- Closes the underside of a domed desk stand for a pipette controller, supports its steel ballast and carries its feet.
- Datum: the stand's axis and the dome's lower edge, heights upward.
- Dome: inside radius 43.9 mm at the edge, 43.5 mm at 2 mm up. Four bosses end at 7 mm, on a 34.5 mm radius, with 1.8 mm pilot holes 13 mm deep.
- Ballast: a disc 82 mm across, lying between 4 and 7 mm, with 3.2 mm holes under the bosses.
- A drain pipe, 6.4 mm outside, comes down the axis to the edge.
- Four rubber feet, 10 mm across and 3 mm high, sit at edge level on a 35.5 mm radius, midway between the bosses.
- Load: 125 g of ballast and a parked handpiece of up to 220 g.
- Drips, wiping with 70% ethanol, 10 to 40 °C.
- 20,000 a year.

The base has to clamp a heavy disc against the dome while nothing but the feet touches the bench. It is an ABS disc, injection moulded, 2 mm thick and 87.2 mm across.

The dome narrows upward, so the disc's top edge has a 1.2 mm chamfer. Left square, it would have a radius of 43.6 mm where only 43.5 mm is free.

Four cups rise 2 mm above the disc and meet the ballast at 4 mm. Tapping screws, 2.2 × 13 mm, pass through cup and ballast into the bosses, with 13 − 2 − 3 = 8 mm left for thread. Their 1.8 mm heads sink into recesses 2 mm deep. The floor over each recess is again 2 mm, which keeps the thickness even.

A 7 mm hole clears the drain pipe by 0.3 mm all round, so drips leave below the base. The gate is beside it on the underside, where the feet keep its stub off the bench.

The model, in build123d:

```python
"""Stand base."""

from build123d import *

UP = (Align.CENTER, Align.CENTER, Align.MIN)
CLEAR = 2.4
BASE_T = 2
BASE_R = 43.6
STAND_SCREW_R = 34.5
DRAIN_HOLE = 7
STAND_SCREWS = [p.position for p in PolarLocations(STAND_SCREW_R, 4)]

with BuildPart() as base:
    Cylinder(BASE_R, BASE_T, align=UP)
    chamfer(base.edges().sort_by(Axis.Z)[-1], 1.2)
    Hole(DRAIN_HOLE / 2)
    with Locations(STAND_SCREWS):  # cups sink the screw heads and carry the ballast
        Cone(4.3, 4.2, 2 * BASE_T, align=UP)
        Cone(2.5, 2.4, BASE_T, align=UP, mode=Mode.SUBTRACT)
        Hole(CLEAR / 2)

result = base.part
```
